- Cross wall in the chassis of a tracked mower. It ties floor, side walls and deck together and backs the lift cylinder's anchor.
- Datum: centre line, x positive to the left; heights from the floor's top.
- Side walls' inner faces: x ±192. Deck's underside: height 374.
- Two 12 mm anchor lugs are welded upright on its front at x ±22, from floor to deck. Together they push back with 20 kN at height 40.
- Return filter on its rear: two M8 bolts at x −150 and −110, height 200.
- Hoses and leads pass through: on the left within x 45 to 160, heights 255 to 342; on the right a 12 mm hose and a 10 mm lead within x −110 to −80, heights 290 to 335; two 12 mm hoses at x 60, heights 118 and 136.
- Oil, vibration. 150 a year.

The plate fills the whole section, 384 × 374 mm, so it can be welded on all four sides and keeps the chassis square. It is laser-cut from 8 mm S355 and needs no bending.

The 20 kN comes in through the two lugs, whose outer faces lie at x ±28. I keep an unbroken column 80 mm wide behind them, from floor to deck, and put the openings beside it. Two upper windows of 130 × 110 mm take the main hoses and leads. A lower one, 90 × 60 mm, starts at x 45 and lets the two cylinder hoses through. All have 20 mm corner radii, which avoid sharp notches and let a rubber edge strip bend round them.

A strip of 29 mm remains above the upper windows for the deck's weld. Two 9 mm holes take the filter's bolts; they are cut with the outline, so the plate needs no drilling.

The model, in OpenSCAD:

```openscad
/*
Bulkhead.

The figures' heights count from the ground, with the floor's top at 120. The solid's origin lies on the centre line
of the front face, 180 above the floor's top; y runs rearward.
*/

$fn = 96;

CLEAR_8 = 9;
TUB = [1470, 300];
TUB_HALF = 192;
FLOOR_T = 6;
DECK_Z = 494;
FLOOR_Z = 114 + FLOOR_T;
BULKHEAD_T = 8;
BULKHEAD_WINDOWS = [[-105, 410, 130, 110], [105, 410, 130, 110], [90, 245, 90, 60]];
BULKHEAD_WINDOW_R = 20;
FILTER = [-130, 320];
FILTER_HOLES = [-150, -110];

// Stands a drawing in (x, z) upright, from the front face at y = 0 rearward.
module front(datum_z, thickness) {
    translate([0, thickness, -datum_z])
        rotate([90, 0, 0])
            linear_extrude(thickness)
                children();
}

module holes(diameter, spots) {
    for (spot = spots)
        translate(spot)
            circle(d = diameter);
}

module windows(openings, radius) {
    for (o = openings)
        translate([o[0], o[1]])
            offset(r = radius)
                square([o[2] - 2 * radius, o[3] - 2 * radius], center = true);
}

front(TUB[1], BULKHEAD_T)
    difference() {
        translate([-TUB_HALF, FLOOR_Z])
            square([2 * TUB_HALF, DECK_Z - FLOOR_Z]);
        windows(BULKHEAD_WINDOWS, BULKHEAD_WINDOW_R);
        holes(CLEAR_8, [for (x = FILTER_HOLES) [x, FILTER[1]]]);
    }
```
